Design the shaft that links a motor above a chiller's tank to two pump wheels near the tank's floor. All distances run down from the tip of the motor's shaft.
- Coupling: 6 mm bore, reaching 14 mm down, with a screw that presses on a flat 7 mm down. The new shaft butts on the motor's.
- Bush: 8.06 mm bore, from 189 to 196.5 mm. It is slid on from below.
- Two wheels, hubs 6 mm long each, from 209.75 to 221.75 mm. Their bores are 5.1 mm with a flat 2.05 mm from the axis.
- The wheels have only 1 mm of axial room each way.
- Below them come a 1 mm washer and a 5 mm M4 lock nut. The tank's floor is at 233 mm.
- 30 W at 3,200 rpm.
- Water or glycol, -10 to 40 °C.
- We make 2,000 chillers a year, with one shaft each.

One bar has to locate two wheels to within 1 mm, more than 200 mm below the motor. The shaft is therefore turned in one piece from 303 stainless, which cuts freely and is passivated for water and glycol.

The main length is 8 mm in diameter to suit the bush. Below it the shaft only steps down, to a 5 mm seat and an M4 thread, so bush and wheels slide on from below. The shoulders are 195.75 mm apart. The lower one stops the upper hub, and with the butting shaft ends it sets the wheels' height.

The seat is 12 mm long, for two 6 mm hubs. A flat 0.5 mm deep drives both. Torque is 30 / 335 = 0.09 N·m; taking the seat as a 4.5 mm round, the stress is 16 x 90 / (π x 4.5³) = 5 MPa.

The 7 mm thread takes washer and nut with 1 mm over. The upper end is 5.98 mm, with its flat on the same side as the lower one, so both are milled in one clamping.

The part in CadQuery (millimetres):

```python
"""Pump shaft, upright: z runs up from its lower shoulder, which lies 209.75 below the tip of the motor's shaft."""

import cadquery as cq

SHEET = 1.5
TANK_TOP = 268
RIM_T = 4
LID_T = 2
GASKET_SET = 2
LID = TANK_TOP + RIM_T + GASKET_SET
LID_TOP = LID + LID_T
HATCH_T = 3
HATCH_Z = LID_TOP + GASKET_SET
HATCH_TOP = HATCH_Z + HATCH_T
PUMP_Z = 69
CHAMBER = 8.5
PLASTIC = 2.5
HUB_L = 6
CASING_Z = PUMP_Z + SHEET + CHAMBER  # underside of the wall between the chambers
IMPELLER_Z = CASING_Z + PLASTIC / 2
BRACKET_H = 30
MOTOR_SHAFT_L = 15
MOTOR_Z = HATCH_TOP + BRACKET_H
SHAFT_D, STUB_D, STUB_L, SEAT_D, SEAT_L, SHAFT_THREAD_L, FLAT = 8, 5.98, 14, 5, 2 * HUB_L, 7, 0.5
COUPLING_BORE = 6
COUPLING_Z = MOTOR_Z - MOTOR_SHAFT_L - STUB_L  # the two shafts butt, which sets the impellers' height
SHAFT_L = COUPLING_Z - IMPELLER_Z - HUB_L  # between its shoulders


def turned(*profile):
    """A round body from its outline of (radius, z), end to end."""
    return (
        cq.Workplane("XZ")
        .polyline([(0, profile[0][1]), *profile, (0, profile[-1][1])])
        .close()
        .revolve(360, (0, 0, 0), (0, 1, 0))
    )


SHAFT_TIP = -SEAT_L - SHAFT_THREAD_L
SHAFT_LOW = [(1.5, SHAFT_TIP), (2, SHAFT_TIP + 0.5), (2, -SEAT_L), (SEAT_D / 2, -SEAT_L), (SEAT_D / 2, 0), (SHAFT_D / 2, 0)]
SHAFT_HIGH = [(SHAFT_D / 2, SHAFT_L), (STUB_D / 2, SHAFT_L), (STUB_D / 2, SHAFT_L + STUB_L - 0.5), (STUB_D / 2 - 0.5, SHAFT_L + STUB_L)]
SHAFT_FLATS = [(SEAT_D / 2 - FLAT, 0, -SEAT_L), (COUPLING_BORE / 2 - FLAT, SHAFT_L + 1, SHAFT_L + STUB_L)]  # height, wall, open end

shaft = turned(*SHAFT_LOW, *SHAFT_HIGH)
for x, wall, end in SHAFT_FLATS:
    shaft = shaft.cut(
        cq.Workplane("XY")
        .box(SHAFT_D, SHAFT_D, abs(end - wall))
        .translate((x + SHAFT_D / 2, 0, (wall + end) / 2))
    )

result = shaft
```
